The fixed core of an outrunner motor for a 15 inch propeller is wanted, 1,600 a year. Heights run from its mounting face, which four M4 x 10 screws hold from below on a 30 mm circle, through 4 mm of arm. The arm has three curved cooling slots, 6 mm wide on a 15.5 mm radius and 28° long between end centres, midway between the screws on the three sides away from the leads. A bought stator with a 17 mm bore and 18 mm height must sit with its core 11 mm up; its windings hang 3.6 mm lower, and three leads leave to one side, along the arm toward the craft's body, in a sleeve 11.6 mm wide and 4.4 mm high that lies on the arm. The rotor runs in two 686 bearings, 6 x 13 x 5 mm. Its rim, 50 mm across, turns from 10 mm up, and a collar on its shaft comes down to 31.45 mm, where a shim and preload ring need 0.95 mm. It lifts with 83 N and the stator reacts 2.2 N m. The lift reaches the lower bearing's inner ring from below, by an 8 mm washer screwed to the shaft's end; the washer lies 0.2 to 1 mm up, and the screw's head hangs 1.45 mm below the mounting face, in a 12 mm hole in the arm. The motor runs hot in dusty air and cools through its base.

Both bearings and the stator must share one axis, so the part is turned from 6061-T6 bar as one flange and column, then milled and anodised. Both bearing seats are masked for this, as a film 0.01 mm thick would narrow them by about 0.01 mm.

The column ends at 30.5 mm, which leaves the preload ring its room. The bearings sit at its two ends, 24.5 mm between centres, in seats 0.014 mm under size. Between them the bore narrows to 11.4 mm. The lower outer ring is pressed up against that shoulder, so the rotor's 83 N goes straight into metal.

A 20 mm foot ends at 11 mm and sets the stator's height, with 1.4 mm between windings and flange. Above it the column is 16.94 mm across, which leaves a film for adhesive. 2.2 N m at 8.5 mm radius is 260 N over about 960 mm², or 0.27 MPa in the bond.

The flange is 44 x 6 mm, so the screws get 6 mm of thread. Three curved slots pass cooling air, and a 12 mm notch lets the leads out.

The model, in CadQuery:

```python
"""Motor base."""

import math
import cadquery as cq

MOTOR_PCD = 30  # 30 x 30 cross pattern, M4
BASE_D, BASE_T, BASE_EDGE = 44, 6, 0.5
BASE_SLOT_R, BASE_SLOT_W, BASE_SLOT_ARC = 15.5, 6, 28
NOTCH_W, NOTCH_AT, NOTCH_R = 12, 11, 3
COLUMN_D, COLUMN_FOOT, COLUMN_H, COLUMN_BORE, GLUE_PLAY = 17, 20, 30.5, 11.4, 0.06
BEARING_D = 13
BEARING_W = 5
BEARING_PRESS = 0.014
BEARING_SEAT = BEARING_D - BEARING_PRESS
LOW_BEARING_Z, LEAD_IN = 1, 0.3
TOP_BEARING_Z = COLUMN_H - BEARING_W
STATOR_Z = 11


def polar(radius, angle):
    return radius * math.cos(math.radians(angle)), radius * math.sin(math.radians(angle))


def turned(profile):
    """A round piece, from the points of its half section given as radius, height."""
    return cq.Workplane("XZ").polyline(profile).close().revolve(360, (0, 0, 0), (0, 1, 0))


MOTOR_HOLES = [polar(MOTOR_PCD / 2, 45 + 90 * k) for k in range(4)]


def cooling_slots():
    inner, outer = BASE_SLOT_R - BASE_SLOT_W / 2, BASE_SLOT_R + BASE_SLOT_W / 2
    slots = cq.Workplane("XY")
    for middle in (-90, 0, 90):
        start, end = middle - BASE_SLOT_ARC / 2, middle + BASE_SLOT_ARC / 2
        slots = (
            slots.moveTo(*polar(inner, start))
            .threePointArc(polar(inner, middle), polar(inner, end))
            .tangentArcPoint(polar(outer, end), relative=False)
            .threePointArc(polar(outer, middle), polar(outer, start))
            .tangentArcPoint(polar(inner, start), relative=False)
            .close()
        )
    return slots.extrude(BASE_T)


def base_openings():
    """Three cooling slots, and the notch through which the leads leave toward the body."""
    length = BASE_D / 2 - NOTCH_AT + NOTCH_R + 1
    notch = (
        cq.Workplane("XY")
        .box(length, NOTCH_W, BASE_T, centered=(False, True, False))
        .edges("|Z")
        .fillet(NOTCH_R)
        .translate((-NOTCH_AT - length, 0, 0))
    )
    return cooling_slots().union(notch)


bearing, bore, column = BEARING_SEAT / 2, COLUMN_BORE / 2, (COLUMN_D - GLUE_PLAY) / 2
base = turned([
    (bearing + LEAD_IN, 0), (BASE_D / 2 - BASE_EDGE, 0), (BASE_D / 2, BASE_EDGE), (BASE_D / 2, BASE_T - BASE_EDGE), (BASE_D / 2 - BASE_EDGE, BASE_T),
    (COLUMN_FOOT / 2, BASE_T), (COLUMN_FOOT / 2, STATOR_Z), (column, STATOR_Z), (column, COLUMN_H - BASE_EDGE), (column - BASE_EDGE, COLUMN_H),
    (bearing + LEAD_IN, COLUMN_H), (bearing, COLUMN_H - LEAD_IN), (bearing, TOP_BEARING_Z), (bore, TOP_BEARING_Z),
    (bore, LOW_BEARING_Z + BEARING_W), (bearing, LOW_BEARING_Z + BEARING_W), (bearing, LEAD_IN)])
motor_holes = cq.Workplane("XY").pushPoints(MOTOR_HOLES).circle(2).extrude(BASE_T)

result = base.cut(base_openings()).cut(motor_holes)
```
